A hand crank is needed for the tightening nut of a pipe vise. It stays on the nut for good, swings freely on it, and turns it either way.

The nut's head is 44 mm across and 15 mm high. At mid height it has two opposite blind holes, 9.5 mm in diameter and 8 mm deep; the line through them is the hinge and the datum. The screw, 18 mm thick, comes up through the nut to 38.5 mm beyond the hinge, and the crank must be able to swing over it.

A 200 N hand force must give at least 29 N m, and a careless 250 N must bend nothing. Bare or gloved, oily hands use it, outdoors too. We build 3,000 vises a year, one crank each.

29 N m from 200 N takes a lever of 145 mm; I make it 148 mm to the knob.

The crank straddles the nut with a fork. Its throat is about 45 mm deep, so it passes over the screw's tip. Two 8.4 mm fingers reach 5.5 mm into the holes, with play for swinging. They cannot enter from outside in one solid piece, so the fork is cast open and closed on the nut. That needs ductile metal: cast steel, sand cast, then painted.

At 250 N each finger carries 37 / 0.0385 = 960 N. The shank is an ellipse 21 mm wide by 9 mm thick beside the fork, wide in the direction of the push, and there it sees 250 x 100 / 390 = 64 MPa. The fork's arms see more, to be tested.

An elbow turns the end outward to a pear-shaped knob of 31 mm, which fills an oily hand and keeps it off the work.

The model, in FreeCAD:

```python
"""Crank. It swings about z. The fork is cast open by spread a side, and closed on the nut."""

import math

import FreeCAD as App
import Part
from FreeCAD import Vector

FORK_L, FORK_HALF, TINE_T, TINE_W, FINGER_D, FINGER_TIP, FORK_BLEND = 50, 27, 9, 12, 8.4, 16.5, 8
CRANK_L, ELBOW_D, ELBOW_R, BALL_D, BALL_AT = 148, 12, 12, 31, 36
SHANK = [(48, 9, 21), (58, 13, 20), (70, 14, 15), (90, 13.5, 13.5), (112, 12.8, 12.8), (CRANK_L - ELBOW_R, ELBOW_D, ELBOW_D)]  # x, thickness, width

spread = 0


def ellipse(center, major, minor):
    return Part.Ellipse(center + major, center + minor, center)


tips, half = spread * FORK_HALF / FORK_L, FORK_HALF + spread
finger = Part.makeCylinder(TINE_W / 2 + 0.3, TINE_T + 0.4, Vector(0, 0, -(TINE_T + 0.4) / 2))
finger = finger.makeFillet(3.5, [e for e in finger.Edges if isinstance(e.Curve, Part.Circle)])
pin_l = FORK_HALF - FINGER_TIP
finger = finger.fuse(Part.makeCylinder(FINGER_D / 2, pin_l, Vector(0, 0, -pin_l)))

fork = Part.ArcOfEllipse(
    ellipse(Vector(tips, 0, 0), Vector(FORK_L - tips, 0, 0), Vector(0, 0, half)),
    -math.pi / 2,
    math.pi / 2,
)
tine = ellipse(Vector(tips, 0, -half), Vector(0, TINE_W / 2, 0), Vector(0, 0, TINE_T / 2))
crank = Part.Wire([fork.toShape()]).makePipeShell([Part.Wire([tine.toShape()])], True, False)
for side in (0, 180):
    crank = crank.fuse(
        finger.translated(Vector(tips, 0, half)).rotated(Vector(0, 0, 0), Vector(1, 0, 0), side)
    )

sections = [
    Part.Wire([ellipse(Vector(x, 0, 0), Vector(0, 0, width / 2), Vector(0, -thickness / 2, 0)).toShape()])
    for x, thickness, width in SHANK
]
crank = crank.fuse(Part.makeLoft(sections, True, False, False, 8))

# the seam between fork and shank
seam_box = App.BoundBox(FORK_L - 10, -20, -20, FORK_L + 10, 20, 20)
crank = crank.makeFillet(FORK_BLEND, [e for e in crank.Edges if seam_box.isInside(e.CenterOfMass)])

# elbow
elbow = Part.Face(
    Part.Wire([Part.makeCircle(ELBOW_D / 2, Vector(CRANK_L - ELBOW_R, 0, 0), Vector(1, 0, 0))])
).revolve(Vector(CRANK_L - ELBOW_R, ELBOW_R, 0), Vector(0, 0, 1), 90)

# pear-shaped knob
c, s = math.cos(math.radians(30)), math.sin(math.radians(30))
top = Vector(0, BALL_AT + BALL_D / 2, 0)
flank = Vector(BALL_D / 2 * c, BALL_AT - BALL_D / 2 * s, 0)
neck = Vector(ELBOW_D / 2, ELBOW_R, 0)
foot = Vector(0, ELBOW_R, 0)
ball = Part.Arc(top, Vector(BALL_D / 2 * c, BALL_AT + BALL_D / 2 * s, 0), flank)
pear = Part.BSplineCurve()
pear.interpolate(Points=[flank, neck], InitialTangent=Vector(-s, -c, 0), FinalTangent=Vector(0, -1, 0))
outline = [ball, pear, Part.LineSegment(neck, foot), Part.LineSegment(foot, top)]
knob = (
    Part.Face(Part.Wire([curve.toShape() for curve in outline]))
    .revolve(Vector(0, 0, 0), Vector(0, 1, 0), 360)
    .translated(Vector(CRANK_L, 0, 0))
)

result = crank.fuse(elbow).fuse(knob)
Part.show(result)
```
